- Four of these carry a chiller's cold bath above a steel deck. They also stop the bath's cover at the right height, so its gasket is squeezed evenly.
- Heights are from the deck's top face.
- Below: deck, 1.5 mm sheet with a 4.5 mm hole on the post's axis.
- Bath rim: 0.8 mm sheet with an 8.4 mm hole, underside to rest at 171.7 mm.
- Cover: 1.5 mm sheet with a 4.5 mm hole, underside at 174.5 mm. Between rim and cover lies a 3 mm foam gasket that seals at 2 mm.
- Foam insulation stands 8.8 mm from the axis.
- Load: the full bath with pump and cover, about 8 kg, so 20 N each.
- Bath down to -15 °C, room 30 °C; damp, with some glycol. Little heat may pass, and the deck should not be chilled.
- 8,000 a year.

Two heights matter here, and one turned piece can hold both. The post is a 12 mm acetal rod, 174.5 mm long. At 171.7 mm it steps down to an 8 mm spigot: the bath's rim rests on the step and the cover on the end. That leaves 174.5 - 171.7 - 0.8 = 2 mm for the gasket, however hard the screws are tightened.

Acetal takes up little water and conducts badly. Each post passes 0.31 x 113e-6 m² x 45 K / 0.172 m = 0.01 W. In stainless steel it would be about 0.44 W, and the deck would get cold at its foot.

The weight is no issue: 20 N on the 38 mm² round the spigot's thread is 0.53 MPa.

Both ends have a blind M4 thread, 10 mm deep in a 14 mm hole. An M4 x 10 screw through 1.5 mm of sheet goes in 8.5 mm and doesn't reach the end of the thread. The spigot has 0.2 mm of play all round in the rim.

The part in build123d (millimetres):

```python
"""Tank post."""

from build123d import *

SHEET = 1.5
DECK_Z = 226
FLOOR_Z = DECK_Z + SHEET
TANK_T = 0.8
COVER_Z = 402
GASKET_ROOM = 2
POST_L = COVER_Z - FLOOR_Z
TAP_DEPTH, DRILL_DEPTH = 10, 14
POST_D = 12
POST_SPIGOT = [(POST_D, POST_L - GASKET_ROOM - TANK_T), (8, POST_L - GASKET_ROOM - TANK_T), (8, POST_L)]  # sets the gasket's squeeze


def turned(outline, flats=0):
    """A piece turned to its outline, from hexagon bar if it has flats."""
    with BuildPart() as piece:
        with BuildSketch(Plane.XZ):
            Polygon(*[(d / 2, z) for d, z in outline], align=None)
        revolve(axis=Axis.Z)
        if flats:
            with BuildSketch():
                RegularPolygon(flats / 2, 6, major_radius=False)
            extrude(amount=100, both=True, mode=Mode.INTERSECT)
    return piece.part


outline = [(POST_D, 0), *POST_SPIGOT]
length = POST_L

hole = [(4, 0), (4, TAP_DEPTH), (3.3, TAP_DEPTH), (3.3, DRILL_DEPTH - 1), (0, DRILL_DEPTH)]

result = turned(hole[::-1] + outline + [(d, length - z) for d, z in hole])
```
